When a cart pushes its rolling base forward, it does so through one rubber pad that presses on this part. The part is carried by two upright 15 mm tubes with centres 65 mm to each side of the middle, and sits on the face toward the cart. Heights are from the floor. The pad is 15 mm square, 672 mm up and 45 mm right of the middle. Lock nuts 8 mm across stand on the same tube faces at 610 and 797 mm. The push can reach 190 N, with some knocks when the cart rolls home. It is used indoors. Only one is wanted a year.

The pad lands between the tubes, so something must bridge them. Plywood takes knocks, is cheap and can be replaced in minutes. I rout it from 9 mm sheet as a plain rectangle, 180 mm wide and 170 mm high. From 620 to 790 mm it stays clear of the nuts above and below, and it overlaps both tubes.

The push presses it against the tubes, so the four M4 bolts only hold it in place. Their holes lie on the tubes' centre lines, 25 mm from the top and bottom edges.

The pad is 20 mm from one tube's centre in a 130 mm span. That makes 190 × 20 × 110 / 130 = 3,200 N·mm. If only a 60 mm strip of the board carries it, the stress is 4 MPa.

CAD program (build123d, mm):

```python
"""Gate board. x runs up from its lower edge, which is 620 above the floor; y = 0 is the middle, and z = 0 the face on the tubes."""

from build123d import *

PLY = 9
CLEAR = {2: 2.2, 3: 3.2, 3.5: 3.8, 4: 4.2, 5: 5.2, 6: 6.2}  # clearance holes
UPRIGHT_Y = 65
GATE_BOARD_WIDTH, GATE_BOARD_Z, GATE_BOARD_MARGIN = 180, (620, 790), 25
SIDES = {-1: "right", 1: "left"}


def cut_flat(outline, thickness, *holes):
    """A flat piece on z = 0. holes: pairs of places and a diameter."""
    with BuildPart() as part:
        with BuildSketch():
            add(outline)
            for spots, d in holes:
                with Locations(*spots):
                    Circle(d / 2, mode=Mode.SUBTRACT)
        extrude(amount=thickness)
    return part.part


def polygon(*corners, radius=0):
    with BuildSketch() as sketch:
        Polygon(*corners, align=None)
        if radius:
            fillet(sketch.vertices(), radius)
    return sketch.sketch


def box_outline(x, y, radius=0):
    return polygon((x[0], y[0]), (x[1], y[0]), (x[1], y[1]), (x[0], y[1]), radius=radius)


height = GATE_BOARD_Z[1] - GATE_BOARD_Z[0]
bolts = [(x, s * UPRIGHT_Y) for x in (GATE_BOARD_MARGIN, height - GATE_BOARD_MARGIN) for s in SIDES]

result = cut_flat(box_outline((0, height), (-GATE_BOARD_WIDTH / 2, GATE_BOARD_WIDTH / 2)), PLY, (bolts, CLEAR[4]))
```
